- Closes one belt room of a robot's forearm fork; removed to change a motor or belt.
- Datum: wrist bend axis; x forward, z up.
- Fork rim: 12 mm wide, 401 mm long, from x −344 to a round end of radius 57 about the datum. The cover follows its outline.
- Twelve M4 threads, 8 mm deep: (−334, −12), (−332, 68), (−256, −17), (−256, 74), (−177, −13), (−177, 73), (−102, −20), (−102, 64), (−32, −42), (−32, 55), (49, 14), (30, −41).
- Gasket: 0.8 mm when squeezed.
- A turning pulley hub ends level with the rim.
- IP56, spatter; no proud screw heads. 300 a year.

The pulley hub turns only 0.8 mm behind this cover, the gasket's thickness, so the inner face is plain and flat.

I use 4.76 mm 5052 aluminium, laser cut to the fork's outline. The thickness does two things. It keeps the edge pressing on the gasket between screws that stand up to about 90 mm apart. It also leaves 2.5 mm of metal under the 9 mm countersinks, where a 3 mm sheet would leave under 1 mm.

The M4 countersunk heads lie flush at all holes, so spatter has little to cling to, and M4 × 12 screws get some 6 mm of thread. One hole stands 2 mm above its thread in the brief, at (−256, −15). At (−256, −17) it would lie 4.2 mm from the cover's lower edge, and its countersink, 4.5 mm in radius, would break out through the chamfer and leave the head's rim standing bare. Now it lies 6.2 mm from the edge, which leaves 0.7 mm of flat face between countersink and chamfer. I ask the designers of the fork and the gasket to move that thread and its hole in the gasket up 2 mm too; the cover needs both. A 1 mm chamfer breaks the outer edge, which hands and cables brush against. Paint finishes it.

The model, in CadQuery:

```python
"""Far cover, drawn flat: the origin is on the wrist's bend axis, in the face on the gasket; x is forward, y down and z outward."""

import math
import cadquery as cq

FOREARM_LENGTH = 1082
CLEAR = {3: 3.4, 4: 4.5, 5: 5.5, 6: 6.6, 8: 9, 10: 11, 12: 13.5}
COVER_T = 4.76
PRONG_R = 57
COVER_EDGE = 1
FORK = [(756, -5, 18), (915, -320, -301), (FOREARM_LENGTH, 0, PRONG_R), (890, -120, 200), (762, 56, 24)]
COVER_SPOTS = [(748, -12), (750, 68), (826, -15), (826, 74), (905, -13), (905, 73), (980, -20), (980, 64), (1050, -42), (1050, 55), (1131, 14), (1112, -41)]  # the third is 2 above the brief's thread, to keep its countersink off the edge


def tangents(circles):
    """A band laid anticlockwise round circles (u, v, r), with r < 0 for a hollow: for each, where it runs on, its middle, and where it runs off."""
    normals = []
    for (u, v, r), (u2, v2, r2) in zip(circles, circles[1:] + circles[:1]):
        normals.append(math.atan2(v2 - v, u2 - u) - math.acos((r - r2) / math.hypot(u2 - u, v2 - v)))
    arcs = []
    for (u, v, r), on, off in zip(circles, normals[-1:] + normals[:-1], normals):
        sweep = (off - on) % math.tau if r >= 0 else -((on - off) % math.tau)
        arcs.append([(u + r * math.cos(a), v + r * math.sin(a)) for a in (on, on + sweep / 2, off)])
    return arcs


def band(circles):
    """The closed outline of lines and arcs round those circles."""
    (start, middle, end), *others = tangents(circles)
    outline = cq.Workplane("XY").moveTo(*start).threePointArc(middle, end)
    for start, middle, end in others:
        outline = outline.lineTo(*start).threePointArc(middle, end)
    return outline.close()


FORK_AT_WRIST = [(u - FOREARM_LENGTH, v, r) for u, v, r in FORK]
COVER_HOLES = [(u - FOREARM_LENGTH, v) for u, v in COVER_SPOTS]


def make_near_cover():
    return (
        band(FORK_AT_WRIST)
        .extrude(COVER_T)
        .faces(">Z")
        .edges()
        .chamfer(COVER_EDGE)
        .faces(">Z")
        .workplane(origin=(0, 0, COVER_T))
        .pushPoints(COVER_HOLES)
        .cskHole(CLEAR[4], 9, 90)
    )


result = make_near_cover().mirror("XZ")
```
